One short conductor is still missing between the main fuse of a battery and its plus terminal. 2,000 a year, 200 A continuous; aim for 2.5 A/mm² or less.

Take the fuse's M8 stud as the datum. The bar lies on an 18 mm nut flange there, with the fuse's tab on top. The terminal is a brass post, 20 mm in diameter, 62.2 mm to the left, with its face in the same plane. An M8 bolt with an 18 mm washer holds the bar there. Both seats belong to one panel, and their spacing is true to 0.5 mm.

There is 30 mm free above and below the line of the two seats. To the right, the bar on the fuse's live side begins 46 mm from the datum. To the left, the minus bar begins 123 mm from it. The earthed panel is 25 mm behind. Leave at least 10 mm to each of them.

Both seats lie in one plane, so a flat strip is enough. It is copper ETP, 30 × 3 mm: 200 / 90 = 2.2 A/mm². The loss is about 12 µΩ × 200² = 0.5 W. Beside the holes 63 mm² is left, where the current is already going over into the seats.

Two thousand a year do not pay for a die, so it is cut by laser, then tumbled and tinned for the contact faces.

The holes are plain 9 mm. On M8 that gives 0.5 mm each way at both ends, which covers the spacing without slots and keeps more contact face under the washers. The ends run 14 mm past the holes' centres, 5 mm beyond the washers' edge, with 3 mm corners.

The bar stays bare: the panel is 25 mm away, and the bar on the fuse's far side is 32 mm from its end.

CAD program (CadQuery, mm):

```python
"""Fuse bar. From the fuse to the plus terminal.

The origin is midway between the holes, on the face that lies on the seats; the fuse's stud, the brief's datum, is at x = +31.1.
"""

import cadquery as cq

CLEAR = {3: 3.4, 4: 4.5, 6: 6.6, 8: 9}  # clearance hole by thread
CELL_T = 71.7
POLE_PITCH = 123
LINER = 0.5
PAD_FITTED = 2.1
PITCH = CELL_T + LINER + 2 * PAD_FITTED
INNER_X, COLUMN_X, OUTER_X = (PITCH / 2 + k * POLE_PITCH / 2 for k in range(3))  # from the battery's middle: a cell's inner post, its middle, its outer post
BAR_W, BAR_T, BAR_END = 30, 3, 14
FUSE_PITCH = 61
FUSE_STUDS = (INNER_X, INNER_X - FUSE_PITCH)
TERMINAL_X = (-85, -OUTER_X)  # plus, minus


def make_flat(width, height, t, corner):
    return cq.Workplane("XY").rect(width, height).extrude(t).edges("|Z").fillet(corner)


span = FUSE_STUDS[1] - TERMINAL_X[0]
bar = (
    make_flat(span + 2 * BAR_END, BAR_W, BAR_T, 3)
    .faces(">Z")
    .workplane(origin=(0, 0, BAR_T))
    .pushPoints([(-span / 2, 0), (span / 2, 0)])
    .hole(CLEAR[8])
)

result = bar
```
